A robot vacuum's left drive wheel hangs on a swing arm, and this part carries that arm and covers the wheel. Positions are in mm from the robot's centre on the floor, as (back, left, up). The arm turns on a 4 mm pin, 65 long, at 54 ahead and 20 up, from 79.6 to 144.6 left. The 66 mm tyre turns at (4, 104 to 121, 33), and the arm's case meets its upper stop 54.7 up, above the axle. The arm also carries a 24.4 mm motor at (-42, 86 to 122, 45), whose leads run inward 36 up. A spring pulls forward with 10.5 N at (32, 127, 63). The part stands on a kerb 15.5 up, over 2.9 mm screws at (-64.5, 104), (44.5, 112) and (4, 147). Leads must pass above it, below 70. Behind x = -16, a moving roller drive reaches 98 left. A 12.8 x 5.8 mm lift switch sits at (-28, 97, 60). Each year 20,000 are needed, for dusty floors.

The part is a deep hood with many seats inside, so I mould it in ABS, open below. The tyre's top is at 66 mm; a roof from 66.8 to 68.4 clears it by 0.8 and leaves room for leads. Side walls are 1.8 mm with 0.6 degrees of draft.

The plan steps outward to 100.5 mm behind x = -17, clear of the roller drive. Blocks at both side walls hold the pivot pin in a 3.96 mm bore, and the outer one is closed. A 2 mm web under the roof forms the arm's upper stop.

The spring's hook is a 3 x 3.4 mm post. At its root, 10.5 N x 3.8 mm gives about 8 MPa in the post alone. The roof is open before and behind the post, for fitting the spring and forming the hook's toe, so a 14 mm cross rib carries the pull past the openings. Two sprung hooks hold the switch in a roof pocket.

CAD program (CadQuery, mm):

```python
"""Left wheel housing. From the robot's centre on the floor, x points back and z up; left is -y."""

import math
import cadquery as cq

WALL = 2
DRAFT = 0.6
PILOT_L = 2.3
CLIP_T = 1.3
CLIP_W = 4
BARB = 0.4
AXLE_GEAR = (46, 0.8)
CASE_DEPTH = 17.2
AXLE, PIVOT, HORN, SPRING_HOOK = (4, 33), (-54, 20), (-50, 63), (32, 63)
ARM_FACE_Y = 122
SPRING_LEVEL = 5
HOOD_Z, HOOD_TOP, HOOD_STEP_X, HOOD_IN_Y, HOOD_OUT_Y = 15.5, 68.4, -17, 82.5, 144.5
HOOD_EARS = [(-64.5, 104), (44.5, 112), (4, 147)]
LIFT_SWITCH = (-28, 97, 60.1)  # the motor's can swings along under its lever's tip, and holds it in over a sill
PIVOT_Y = 79.6
PIVOT_L = 65
HOOK_RIB = (2, 14)
HOOK_RIB_H = 2.2


def pad(at, long, wide, z0, z1, draft=0, r=0):
    """A block centred on a point, from z0 to z1; its sides lean in toward z1 by the draft."""
    plan = cq.Workplane("XY", origin=(*at, z0)).rect(long - 2 * r, wide - 2 * r)
    if r:
        plan = plan.offset2D(r)
    return plan.extrude(z1 - z0, taper=draft)


def block(x0, x1, y0, y1, z0, z1, draft=0):
    return pad(((x0 + x1) / 2, (y0 + y1) / 2), x1 - x0, y1 - y0, z0, z1, draft)


def hood_plan(inset=0):
    front, step, rear, inner, middle, outer = -62 + inset, HOOD_STEP_X - inset, 42 - inset, HOOD_IN_Y + inset, 100.5 + inset, HOOD_OUT_Y - inset
    r, r_step = 4 - inset, 1 + inset
    return (
        cq.Workplane("XY", origin=(0, 0, HOOD_Z))
        .moveTo(front + r, inner)
        .lineTo(step - r, inner)
        .tangentArcPoint((step, inner + r), relative=False)
        .lineTo(step, middle - r_step)
        .tangentArcPoint((step + r_step, middle), relative=False)
        .lineTo(rear - r, middle)
        .tangentArcPoint((rear, middle + r), relative=False)
        .lineTo(rear, outer - r)
        .tangentArcPoint((rear - r, outer), relative=False)
        .lineTo(front + r, outer)
        .tangentArcPoint((front, outer - r), relative=False)
        .lineTo(front, inner + r)
        .tangentArcPoint((front + r, inner), relative=False)
        .close()
    )


SWITCH_T = 5.8
SWITCH_L = 12.8
SWITCH_FRONT = 5
CASE_RIM = CASE_DEPTH - 1.2
UPPER_STOP = AXLE[1] + AXLE_GEAR[0] * AXLE_GEAR[1] / 2 + AXLE_GEAR[1] + 0.4 + WALL + 0.1

roof, (sx, sy, sz), spring_y = HOOD_TOP - 1.6, LIFT_SWITCH, ARM_FACE_Y + SPRING_LEVEL
(hook_x, hook_z), pocket_z = SPRING_HOOK, sz - 2.4
clip_at = (sx + 3.3, sy)

hood = hood_plan().extrude(HOOD_TOP - HOOD_Z, taper=DRAFT)
ears = cq.Workplane("XY", origin=(0, 0, HOOD_Z)).pushPoints(HOOD_EARS).circle(6.6 / 2).extrude(9, taper=DRAFT)
hood = hood.union(ears)
for y0, y1 in ((PIVOT_Y, HOOD_IN_Y + 1), (HOOD_OUT_Y - 1, PIVOT_Y + PIVOT_L + 1.3)):
    hood = hood.union(block(PIVOT[0] - 3.7, PIVOT[0] + 3.7, y0, y1, HOOD_Z, PIVOT[1] + 4, DRAFT))
hood = hood.cut(hood_plan(1.8).extrude(roof - HOOD_Z, taper=DRAFT))

# Pilot holes for thread-forming screws, with a lead-in
pilot_r = PILOT_L / 2 + 0.04
pilot = (
    cq.Workplane("XZ")
    .polyline([
        (0, HOOD_Z),
        (PILOT_L / 2 + 0.3, HOOD_Z),
        (pilot_r, HOOD_Z + 0.4),
        (pilot_r - 9 * math.tan(math.radians(DRAFT)), HOOD_Z + 9),
        (0, HOOD_Z + 9),
    ])
    .close()
    .revolve(360, (0, 0, 0), (0, 1, 0))
)
for x, y in HOOD_EARS:
    hood = hood.cut(pilot.translate((x, y, 0)))

# the arm's upper stop, and its web to the wall
hood = hood.union(block(AXLE[0] - 1, AXLE[0] + 1, spring_y + 5, ARM_FACE_Y + CASE_RIM - 0.5, roof, UPPER_STOP + 0.05, DRAFT))
hood = hood.union(block(AXLE[0] - 0.9, AXLE[0] + 0.9, spring_y + 8, HOOD_OUT_Y - 1.2, roof, UPPER_STOP + 1, DRAFT))

# the spring's hook, its toe under a window
hood = (
    hood.union(pad((hook_x, spring_y), 3, 3.4, roof, hook_z - 4.6, DRAFT))
    .union(pad((hook_x, spring_y), *HOOK_RIB, roof, roof - HOOK_RIB_H, DRAFT))
    .union(block(hook_x, hook_x + 3.4, spring_y - 1.5, spring_y + 1.5, hook_z - 4.6, hook_z - 3.2))
    .cut(block(hook_x + 1.5, hook_x + 3.6, spring_y - 1.7, spring_y + 1.7, roof, HOOD_TOP))
)

# the lift switch's pocket; a rib on the wall seats its rear end
hood = (
    hood.union(pad((sx - 1.5, sy), SWITCH_L, 8.8, roof, pocket_z, DRAFT, r=1))
    .cut(pad(clip_at, CLIP_W + 2.4, SWITCH_T + 6, pocket_z, roof))
    .union(block(sx + 5.8, HOOD_STEP_X - 1.2, sy - 0.8, sy + 0.8, roof, pocket_z, DRAFT))
    .cut(pad((sx, sy), 13, 6, pocket_z, sz + 1.5))
    .cut(pad((sx, sy), 11.4, 3, HOOD_TOP, sz + 1.5, DRAFT))
    .cut(pad(clip_at, CLIP_W + 0.6, SWITCH_T + 0.8, roof, HOOD_TOP))
)

# Sprung hooks that reach from the roof to the switch's front, their barbs over its edges
catch = sz - SWITCH_FRONT
hook = (
    cq.Workplane("YZ", origin=(0, SWITCH_T / 2, 0))
    .polyline([
        (0.4, roof),
        (0.4 + CLIP_T + (roof - catch) / 40, roof),
        (0.1 + CLIP_T, catch - 2),
        (0.4, catch - 2),
        (-BARB, catch - 0.5),
        (-BARB, catch),
        (0.1, catch),
    ])
    .close()
    .extrude(CLIP_W, both=True)
    .intersect(pad((0, SWITCH_T / 2), CLIP_W, 10, roof, catch - 3, 0.52))
)
for angle in (0, 180):
    hood = hood.union(hook.rotate((0, 0, 0), (0, 0, 1), angle).translate((*clip_at, 0)))

# the spring is hooked on from above
hood = hood.cut(block(HORN[0], hook_x - 1.5, spring_y - 3.5, spring_y + 3.5, roof, HOOD_TOP))
hood = hood.cut(pad((HORN[0], spring_y + 2), 12, 13, roof, HOOD_TOP, r=2))

# the motor's lead
lead = (
    cq.Workplane("XZ", origin=(0, HOOD_IN_Y - 1, 0))
    .polyline([(-44, HOOD_Z), (-30, HOOD_Z), (-30.5, 50), (-43.5, 50)])
    .close()
    .extrude(-4)
    .edges("|Y and >Z")
    .fillet(3)
)
hood = hood.cut(lead)

pivot = cq.Workplane("XZ", origin=(0, PIVOT_Y - 1, 0)).moveTo(*PIVOT).circle(3.96 / 2).extrude(-(PIVOT_L + 1))
hood = hood.cut(pivot)

result = hood.mirror("XZ")
```
